- Rear half of a toy's handheld remote. Datum: the seam on the centreline; y toward the lamps, z toward the keys.
- The front half has the same outline. Four 2.2 × 8 mm screws at (±56, 28) and (±46.5, 72) enter its bosses, which end at z = 2.8.
- The board's underside is at z = 2.8; thumbs press on it through the keys.
- Two AA cells lie along x, centred at (0, 42), 14.6 mm apart, axes at z = -8.8. Sheet-steel contacts 1.6 mm deep slide in from behind.
- The door is 80 × 32.8 × 1.6 mm. Its two M2.5 screws enter at (±35, 42), z = -9.4, and are used often. Round each, a sleeve up to 7.8 mm across reaches from the door to that height.
- Two 5 mm lamps look out of the top edge at x = ±16.5, at the seam.
- No deeper than 20 mm behind the seam, for small hands.
- 20,000 are needed each year.

Cells and door fix the depth: the cells end at z = -16, and with the door the back comes to 18 mm. It is injection moulded in white ABS with 1.8 mm walls.

The bay for the cells is a closed tray within the shell, so a child who opens the door finds no circuit. Slotted posts in it hold the contacts, with a notch for each wire tag. The outer post at each of the bay's four corners runs 0.2 to 0.4 mm into the side wall. A post 0.5 mm narrower would stop 0.06 to 0.3 mm short of the wall, and leave a slit 14.5 mm deep that no mould steel can form.

Two ribs on the bay's roof, 24 mm long, and two 3 mm posts carry the board under the keys, so thumbs don't bend it. The case screws sit in deep wells with 2.7 mm of plastic under their heads, which leaves 5.3 mm for the thread.

The door's screws run in brass inserts, since threads cut in plastic would wear out. Six ribs reach 2 mm into the front half and line up the seam. Half-round notches, 5.8 mm across, take the lamps.

The model, in build123d:

```python
"""Remote back. The back with its cells' bay"""

import math
from functools import cache
from build123d import *

LAND = 2.8
RIB = 1.4
DRAFT, FULL_DRAFT = 0.5, 1  # on ribs and flat faces; on round faces and shells
SCREW_LENGTH = 8
SCREW_CLEAR = 2.5
HEAD_CLEAR = 4.8
CAPTIVE_CUP = 7.8
SLEEVE_LENGTH = 6.2
INSERT = 3.5
INSERT_HOLE_DEPTH = 5
INSERT_BOSS = 7.2
CELL_D = 14.3
CELL_LENGTH = 50.3
CELL_PITCH = 14.6
LEAF = 0.2
CONTACT_WIDTH, CONTACT_TOP, CONTACT_FOOT, CONTACT_WING, CONTACT_BEND = 11.6, 7.4, -5.5, 1.6, 0.8
TONGUE_RISE = 15
TONGUE_RUN = 7.1
TAG_WIDTH = 2.6
KEEPER, KEEPER_LAP, CONTACT_BITE = 2, 2, 0.2  # the first carries the outer posts into the bay's side walls
CREST = (LEAF + (2 * CONTACT_BEND + LEAF) * (1 - math.cos(math.radians(TONGUE_RISE)))
         + TONGUE_RUN * math.sin(math.radians(TONGUE_RISE)))  # where a cell's end bears
SILL_TOP, SILL_BACK, SILL_FACE = -1.6, LEAF + 0.15, CREST - LEAF - 0.35  # a tongue's tip lands on it 0.15 further back, before it takes a set
BAY_HALF = CELL_LENGTH / 2 + CREST + CONTACT_WING - LEAF  # from a cell's middle to the wall behind its contact
REMOTE_CORNERS = [(29, 17.5, 6), (36, -2, 10), (71, 4, 13), (54, 84.5, 10)]  # x, y, radius
REMOTE_DIP = (0, 73, 100)
REMOTE_FRONT, REMOTE_BACK, REMOTE_WALL, REMOTE_EDGE = 10, 18, 1.8, 4
REMOTE_BOARD_Z = 2.8
REMOTE_SCREWS = [(side * x, y) for side in (-1, 1) for x, y in ((56, 28), (46.5, 72))]
REMOTE_BAY_Y, REMOTE_BAY_WALL, DOOR_THICK, DOOR_LEDGE, DOOR_SCREW_X = 42, 1.4, 1.6, 1.4, 35
DOOR_SCREWS, DOOR_SCREW_DEPTH, DOOR_WELL = [(side * DOOR_SCREW_X, REMOTE_BAY_Y) for side in (1, -1)], 2.4, CAPTIVE_CUP + 0.5
DOOR_INSERT_Z = DOOR_SCREW_DEPTH + SLEEVE_LENGTH - REMOTE_BACK
REMOTE_RIBS = [(16, 20, 90), (60, 48, 12), (33, 77.5, 102)]  # x, y, direction
BOARD_RIBS_Y = (36, 54)
BOARD_POST = (44.5, 45)
REMOTE_SCREW_Z = REMOTE_FRONT - REMOTE_WALL - SCREW_LENGTH - 0.1  # where the heads bear
REMOTE_CELL_Z = -REMOTE_BACK + DOOR_THICK + CONTACT_TOP + 0.2
EMITTER_X = 16.5
EMITTER_Y = 70
EMITTER_HOLE = 5.8
SCOOP, SCOOP_Y, SCOOP_DEPTH, SCOOP_TURN = 11, 76.6, 1.2, 9.5  # the flare round each lamp, square to the top edge
UP = (Align.CENTER, Align.CENTER, Align.MIN)
DOWN = (Align.CENTER, Align.CENTER, Align.MAX)


def lean(height, draft=DRAFT):
    return abs(height) * math.tan(math.radians(draft))


@cache
def taper_pin(diameter, root, tip, draft=FULL_DRAFT):
    """A round boss or core pin along z, of this diameter at its root and drafted toward its tip."""
    with BuildPart() as pin:
        with BuildSketch(Plane.XZ):
            Polygon((0, root), (diameter / 2, root), (diameter / 2 - lean(tip - root, draft), tip), (0, tip), align=None)
        revolve(axis=Axis.Z)
    return pin.part


def inset(outline, by):
    return Face(outline.face().outer_wire().offset_2d(-by, kind=Kind.INTERSECTION))


def drafted(outline, root, tip, draft=DRAFT):
    """An outline drawn from the height root to the height tip, with draft toward the tip."""
    with BuildPart() as body:
        loft([Pos(Z=root) * outline.face(), Pos(Z=tip) * inset(outline, lean(tip - root, draft))], ruled=True)
    return body.part


def rectangle(length, width, corner=0.4):
    with BuildSketch() as outline:
        RectangleRounded(length, width, corner)
    return outline.sketch


@cache
def contact_keepers(poles, floor):
    """Two posts for a contact's slots, in its coordinates, from the floor up along the wall behind it, and between them the sill that stops its tongues."""
    half, back, front = (CONTACT_WIDTH + (poles - 1) * CELL_PITCH) / 2, LEAF - CONTACT_WING - 0.5, LEAF + 1.5
    with BuildPart() as posts:
        for side in (1, -1):
            plan = Pos(side * (half + (KEEPER - KEEPER_LAP) / 2), -(front + back) / 2) * rectangle(KEEPER + KEEPER_LAP + 0.4, front - back, 0.3)
            add(Rot(X=-90) * drafted(plan, floor, CONTACT_TOP))
        face = SILL_FACE + lean(SILL_TOP - floor)
        add(Rot(X=-90) * drafted(Pos(0, -(face + SILL_BACK) / 2) * rectangle(2 * half - KEEPER_LAP, face - SILL_BACK, 0.3), floor, SILL_TOP))
    return posts.part


@cache
def contact_slot(poles):
    """The edges of the contact's wings bite into its foot; it opens from there with draft."""
    with BuildSketch() as plan:
        with Locations((0, CONTACT_WING / 2 - LEAF)):
            Rectangle(CONTACT_WIDTH + (poles - 1) * CELL_PITCH, CONTACT_WING - CONTACT_BITE)
    with BuildPart() as slot:
        extrude(Pos(Z=CONTACT_FOOT) * plan.sketch, amount=LAND)
        add(drafted(plan.sketch, CONTACT_FOOT + LAND, CONTACT_TOP + 2, -0.6))
    return Rot(X=-90) * slot.part


def contact_place(x, y, z, way, up=1):
    """On the cell's axis, facing along way in x."""
    return Plane((x - way * (CELL_LENGTH / 2 + CREST), y, z), x_dir=(0, way * up, 0), z_dir=(way, 0, 0)).location


REMOTE_CELLS = [REMOTE_BAY_Y + side * CELL_PITCH / 2 for side in (-1, 1)]
REMOTE_BRIDGE = contact_place(0, REMOTE_BAY_Y, REMOTE_CELL_Z, 1, -1)
REMOTE_ENDS = [contact_place(0, y, REMOTE_CELL_Z, -1, -1) for y in REMOTE_CELLS]


def rounded_outline(corners):
    """A polygon through (x, y, radius), anticlockwise."""
    with BuildSketch() as outline:
        Polygon(*[c[:2] for c in corners], align=None)
        for x, y, radius in corners:
            fillet(outline.vertices().sort_by_distance((x, y, 0))[0], radius)
    return outline.sketch


def symmetric(corners, dip):
    return rounded_outline([*corners, dip, *[(-x, y, r) for x, y, r in corners[::-1]]])


@cache
def remote_half(depth, wall=0.0):
    """The remote from its seam to its face or back, or with a wall the room in it."""
    outline = symmetric(REMOTE_CORNERS, REMOTE_DIP)
    with BuildPart() as half:
        add(drafted(inset(outline, wall) if wall else outline, 0, depth - math.copysign(wall, depth), FULL_DRAFT))
        fillet(half.faces().sort_by(Axis.Z)[-1 if depth > 0 else 0].edges(), REMOTE_EDGE - wall)
    return half.part


def emitter_notches():
    with BuildPart() as notches:
        with Locations(*[Plane((side * EMITTER_X, EMITTER_Y, 0), z_dir=(0, 1, 0)) for side in (1, -1)]):
            Cylinder(EMITTER_HOLE / 2, 12, align=UP)
        with Locations(*[Pos(side * EMITTER_X, SCOOP_Y) * Rot(Z=side * SCOOP_TURN) * Rot(X=-90) for side in (1, -1)]):
            Cone(EMITTER_HOLE / 2 - 0.2, SCOOP / 2, SCOOP_DEPTH, align=DOWN)
            Cone(SCOOP / 2, SCOOP / 2 - 0.5, 1.5, align=UP)
    return notches.part


def remote_bay(more=0.0):
    """The cells' bay, open to the back; with more, its outside."""
    plan = Pos(0, REMOTE_BAY_Y) * rectangle(2 * BAY_HALF + 0.3 + 2 * more, 2 * CELL_PITCH + 0.8 + 2 * more, 0.4 + more)
    return drafted(plan, -REMOTE_BACK, REMOTE_CELL_Z + CELL_D / 2 + more)


def door_outline(more=0.0):
    return Pos(0, REMOTE_BAY_Y) * rectangle(2 * (DOOR_SCREW_X + 5 + more), 2 * (CELL_PITCH + DOOR_LEDGE + 0.4 + more), 2 + more)


def remote_wells():
    with BuildPart() as wells:
        with Locations(*REMOTE_SCREWS):
            add(taper_pin(HEAD_CLEAR + 0.4, -REMOTE_BACK, REMOTE_SCREW_Z))
    return wells.part


def locating_ribs():
    """Ribs on the back's wall that enter the front half"""
    with BuildPart() as ribs:
        for x, y, turn in REMOTE_RIBS:
            for side in (1, -1):
                add(drafted(Pos(side * x, y) * Rot(Z=side * turn) * rectangle(6, 1.8, 0.3), -REMOTE_BACK, 2))
        add(remote_half(-REMOTE_BACK, REMOTE_WALL / 2) + remote_half(REMOTE_FRONT, REMOTE_WALL + 0.1), mode=Mode.INTERSECT)
    return ribs.part


floor = REMOTE_CELL_Z + CELL_D / 2
with BuildPart() as back:
    add(remote_half(-REMOTE_BACK))
    add(remote_half(-REMOTE_BACK, REMOTE_WALL), mode=Mode.SUBTRACT)
    add(locating_ribs())
    extrude(Pos(Z=1 - REMOTE_BACK) * door_outline(1.4), amount=DOOR_THICK + 0.5)
    add(remote_bay(REMOTE_BAY_WALL))
    with Locations(*DOOR_SCREWS):
        add(taper_pin(DOOR_WELL + 2 * REMOTE_BAY_WALL, 1 - REMOTE_BACK, DOOR_INSERT_Z + REMOTE_BAY_WALL))
        add(taper_pin(INSERT_BOSS, DOOR_INSERT_Z, DOOR_INSERT_Z + INSERT_HOLE_DEPTH + REMOTE_BAY_WALL))
    with Locations(*REMOTE_SCREWS):
        add(taper_pin(HEAD_CLEAR + 3, 1 - REMOTE_BACK, REMOTE_BOARD_Z))
    for y in BOARD_RIBS_Y:  # ribs that carry the board under the keys
        extrude(Pos(0, y, floor + 1) * rectangle(24, RIB, 0.2), amount=REMOTE_BOARD_Z - floor - 1)
    with Locations(*[(side * BOARD_POST[0], BOARD_POST[1]) for side in (1, -1)]):
        add(taper_pin(3, 1 - REMOTE_BACK, REMOTE_BOARD_Z))
    add(remote_bay(), mode=Mode.SUBTRACT)
    for poles, places in ((2, [REMOTE_BRIDGE]), (1, REMOTE_ENDS)):
        with Locations(*places):
            add(contact_keepers(poles, -CELL_D / 2 - 0.5))
            add(contact_slot(poles), mode=Mode.SUBTRACT)
    with Locations(*REMOTE_ENDS):  # ways for the solder tags
        with Locations((0, -CELL_D / 2 - 1, SILL_BACK - 0.05)):
            Box(TAG_WIDTH + 1, 4, CONTACT_WING, align=DOWN, mode=Mode.SUBTRACT)
    extrude(Pos(Z=-REMOTE_BACK) * door_outline(0.2), amount=DOOR_THICK, mode=Mode.SUBTRACT)
    with Locations(*DOOR_SCREWS):
        add(taper_pin(DOOR_WELL, -REMOTE_BACK, DOOR_INSERT_Z), mode=Mode.SUBTRACT)
        with Locations((0, 0, DOOR_INSERT_Z)):
            Cylinder(INSERT / 2, INSERT_HOLE_DEPTH, align=UP, mode=Mode.SUBTRACT)
    add(remote_wells(), mode=Mode.SUBTRACT)
    with Locations(*REMOTE_SCREWS):
        Hole(SCREW_CLEAR / 2)
    add(emitter_notches(), mode=Mode.SUBTRACT)

result = back.part
```
